- Carries one of two balance cylinders beside a router's vertical ram; the left one also stops the ram at both ends of its stroke.
- Datum: the saddle's front face, on the ram's centre line; distances are out to the side, then forward.
- Cylinder (ISO 15552, bore 63) stands on top at 285, 187.5: nose 45 diameter, four M8 threads on a 56.5 square. Its M8 x 35 screws enter from below.
- The ram's flank is at 175. A 40 mm buffer on it strikes from above or below at 217, 197.5.
- Two limit switches on the ram sense the left piece's front edge at 241, 242.5, across a gap of 3.
- A sheet wing covers the saddle's face from 265 outward; its screw heads stand 9 forward.
- A 10 mm rib, 150 x 150, stands underneath at 225.
- Loads: up to 2.25 kN down from the cylinder, 7 kN from the buffer.
- 60 a year; one piece must serve left and right.

A flat plate, turned over, serves the other side, so I keep every hole plain and through. Its outline and the large hole are laser-cut from 25 mm S235; the four 9 mm holes, barely a third of the thickness, are too narrow to laser cleanly and are drilled. The plate is welded to the saddle.

The inner edge is at 195: 20 clear of the ram, yet under the whole buffer. At the saddle the plate stops at 260, 5 short of the wing, then slants outward past the screw heads to 330, where it surrounds the cylinder's foot.

That leaves a root only 65 wide. Alone it would see (7000 x 197.5 + 2250 x 187.5) / (65 x 25² / 6) = 266 MPa, above yield, so it depends on the rib. Where the rib ends, the plate is 135 wide and the stress is about 30 MPa.

The 25 thickness also leaves the M8 x 35 screws 10 mm in the cylinder. A 48 hole clears its nose.

CAD program (CadQuery, mm):

```python
"""Cylinder perch, drawn for the right side: x is out from the ram's centre line, forward is -y, and the underside is on z = 0."""

import cadquery as cq

CLEAR = {3: 3.4, 4: 4.5, 5: 5.5, 6: 6.6, 8: 9, 10: 11, 12: 13.5, 16: 17.5, 20: 22}  # ISO 273, medium


def grid(xs, ys):
    return [(x, y) for x in xs for y in ys]


def four(x, y, centre=(0, 0)):
    return grid((centre[0] - x, centre[0] + x), (centre[1] - y, centre[1] + y))


GUIDE_H = 48
SEAT_T = 19.5
BRIDGE_Y = 340
BEAM_D = 500
BEAM_FRONT = BRIDGE_Y - BEAM_D / 2
SADDLE_BACK = BEAM_FRONT - SEAT_T - GUIDE_H
SADDLE_RAW = (-5, 35)
PERCH_BACK = SADDLE_BACK - SADDLE_RAW[1]
CYLINDER_X = 285
CYLINDER_Y = -200
CYLINDER_HOLES = four(28.25, 28.25)
PERCH_T = 25
PERCH_X = 195
PERCH_FRONT = CYLINDER_Y - 55

reach = CYLINDER_Y - PERCH_BACK
points = [
    (PERCH_X, 0),
    (PERCH_X, PERCH_FRONT - PERCH_BACK),
    (CYLINDER_X + 45, PERCH_FRONT - PERCH_BACK),
    (CYLINDER_X + 45, reach + 50),
    (260, -20),
    (260, 0),
]

result = (
    cq.Workplane("XY")
    .polyline(points)
    .close()
    .extrude(PERCH_T)
    .faces(">Z")
    .workplane(origin=(CYLINDER_X, reach, PERCH_T))
    .hole(48)
    .pushPoints(CYLINDER_HOLES)
    .hole(CLEAR[8])
)
```
